A drone's 915 MHz receiver has a T antenna that must sit at least 30 mm outside the hub's floor plate, away from the battery leads. The holder stands on that plate and is held from below by two 2.2 × 8 mm tapping screws, 14 mm apart, through 1.5 mm of laminate; the plate ends 4.5 mm outside the screws' line. The antenna's hub measures 4 × 10 × 4 mm, two rods of 2.6 mm diameter leave it crosswise to span 80 mm, and a 1.2 mm coaxial lead comes from the plate's side. The antenna weighs 1.5 g and is bedded in silicone, propeller wash and grass are the only other loads, and 2,000 holders are made a year.

The load is tiny, but the holder must not disturb the antenna, so it is all plastic: one injection moulding in glass-filled nylon.

It is an open channel, 5.6 mm wide and 6 mm high, which is stiffer than a flat strip of the same plastic and lets the lead be laid in from above. It puts the antenna's hub 41 mm from the screws, and so 36.5 mm outside the plate.

A pocket of 4.4 × 10.4 mm at the rim leaves room round the hub for silicone: 0.2 mm at the top and, as its walls lean in, 0.12 mm at the floor. Grooves 3.2 mm wide at the rim lead the rods out sideways and the coaxial lead in. Their sides lean 4°, because the mould's halves shut against each other where the grooves run out; other walls have 1°.

At the root, two 5 mm bosses with 1.8 mm pilot holes take the screws, and their 14 mm spacing stops the arm from swinging.

The model, in CadQuery:

```python
"""Antenna holder. A channel that stands out from the bottom plate along x, with a pocket for the T antenna's hub at its end."""

import math
import cadquery as cq

ST22_PILOT = 1.8
DRAFT, SHUT_OFF = 1, 4  # on the walls of mouldings, and where the halves of a mould shut on each other
HOLDER_REACH = 41
HOLDER_SCREWS = 14
HOLDER_W, HOLDER_H, HOLDER_WALL, HOLDER_BOSS, HOLDER_GROOVE = 5.6, 6, 1.3, 5, 3.2
DIPOLE_HUB = (4, 10, 4)


def slope(height, angle=DRAFT):
    return height * math.tan(math.radians(angle))


def drafted(x, length, width, depth, angle=DRAFT):
    """A block centred on x that narrows from the rim down."""
    return cq.Workplane(rim).center(x, 0).rect(length, width).extrude(depth, taper=angle)


def holder_grooves():
    """For the coax and for the antenna's two rods; they run out past the holder's ends."""
    depth = HOLDER_H - HOLDER_WALL
    coax = drafted((HOLDER_REACH - HOLDER_BOSS) / 2, HOLDER_REACH + HOLDER_BOSS, HOLDER_GROOVE, depth, SHUT_OFF)
    rods = drafted(HOLDER_REACH, HOLDER_GROOVE, 2 * DIPOLE_HUB[1], depth, SHUT_OFF)
    return coax.union(rods)


rim = cq.Plane(origin=(0, 0, HOLDER_H), xDir=(1, 0, 0), normal=(0, 0, -1))
screws = [(0, -HOLDER_SCREWS / 2), (0, HOLDER_SCREWS / 2)]
pocket = [size + 0.4 for size in DIPOLE_HUB[:2]]
boss = cq.Solid.makeCone(HOLDER_BOSS / 2 - slope(HOLDER_H), HOLDER_BOSS / 2, HOLDER_H)

holder = (
    drafted(HOLDER_REACH / 2, HOLDER_REACH, HOLDER_W, HOLDER_H)
    .union(drafted(0, 2 * HOLDER_WALL, HOLDER_SCREWS, HOLDER_H))
    .union(drafted(HOLDER_REACH, *[size + 2 * HOLDER_WALL for size in pocket], HOLDER_H))
)
for x, y in screws:
    holder = holder.union(cq.Workplane(obj=boss.translate(cq.Vector(x, y, 0))))
holder = (
    holder.cut(cq.Workplane("XY").pushPoints(screws).circle(ST22_PILOT / 2).extrude(HOLDER_H))
    .cut(drafted(HOLDER_REACH, *pocket, HOLDER_H - HOLDER_WALL))
    .cut(holder_grooves())
)

result = holder
```
